A compass ring is to click from tooth to tooth and hold its setting, by means of a spring that presses on it with 3 to 5 N. The ring turns about x = y = 0 and has 120 rounded teeth with crests at 25.2 mm and roots at 24.7 mm radius, from z = 0.2 to 4.2 above the case's shoulder; the spring lies across the x axis in two cast hooks whose back walls are at x = -26.3, whose inner faces are 25.4 mm apart at the foot and 25.6 mm at the lips, and which leave 2.6 mm of height under their lips. It must not be magnetic, must work in wet and frost, and is needed 120,000 times a year.

There is just over 1 mm between back walls and teeth, so a flat leaf fits where a coil would not. It is blanked from spring-temper phosphor bronze, 0.3 x 4 mm, with its nose bent in the same tool.

The nose is a V with an outer radius of 0.9 mm that sinks 0.2 mm between the crests, so it rides over them in both directions. The ends narrow to 2.4 mm tongues that lie under the lips and can rock. The full-height shoulders between the hooks stop the leaf from sliding endwise.

A plain leaf of this size has a rate of 48EI/L³ = 2.9 N/mm. The nose is bent further than it sits, for 1.5 mm of preload, which gives at most 4.4 N at rest. The folds soften it, and 3.4 N is the estimate to be tested. Over a crest the leaf bends 0.2 mm further, to at most 4.9 N, and the stress is 4.9 x 25.4 / 4 / 0.06 = 519 MPa.

CAD program (CadQuery, mm):

```python
"""Click spring, drawn as it sits, with its nose pressed back 1.5 mm.

x = 0 is at the hooks' back walls, 26.3 mm from the ring's axis; z = 0 is the case's shoulder.
"""

from math import sqrt
import cadquery as cq

BEZEL_R = 25.2
CLICK_X, CLICK_L, CLICK_H, CLICK_T, CLICK_SHOULDER, TONGUE_H = -26.3, 31, 4, 0.3, 12.7, 2.4
CLICK_R = 0.6
CLICK_SINK = 0.2


def click_path():
    """Middle line of the click spring: a straight leaf with a rounded V for a nose."""
    back, radius = CLICK_T / 2, CLICK_R + CLICK_T / 2
    nose = CLICK_SINK - BEZEL_R - CLICK_X - CLICK_T + radius * (sqrt(2) - 1)
    points = [(back, -CLICK_L / 2), (back, -nose), (back + nose, 0), (back, nose), (back, CLICK_L / 2)]
    return cq.Wire.makePolygon([cq.Vector(x, y, 0) for x, y in points]).fillet(radius)


side = (
    cq.Workplane("XY")
    .box(CLICK_H, CLICK_L, TONGUE_H, centered=(False, True, False))
    .union(cq.Workplane("XY").box(CLICK_H, 2 * CLICK_SHOULDER, CLICK_H, centered=(False, True, False)))
)

spring = (
    cq.Workplane("XZ", origin=(0, -CLICK_L / 2, 0))
    .rect(CLICK_T, CLICK_H, centered=False)
    .sweep(click_path())
    .intersect(side)
)

result = spring
```
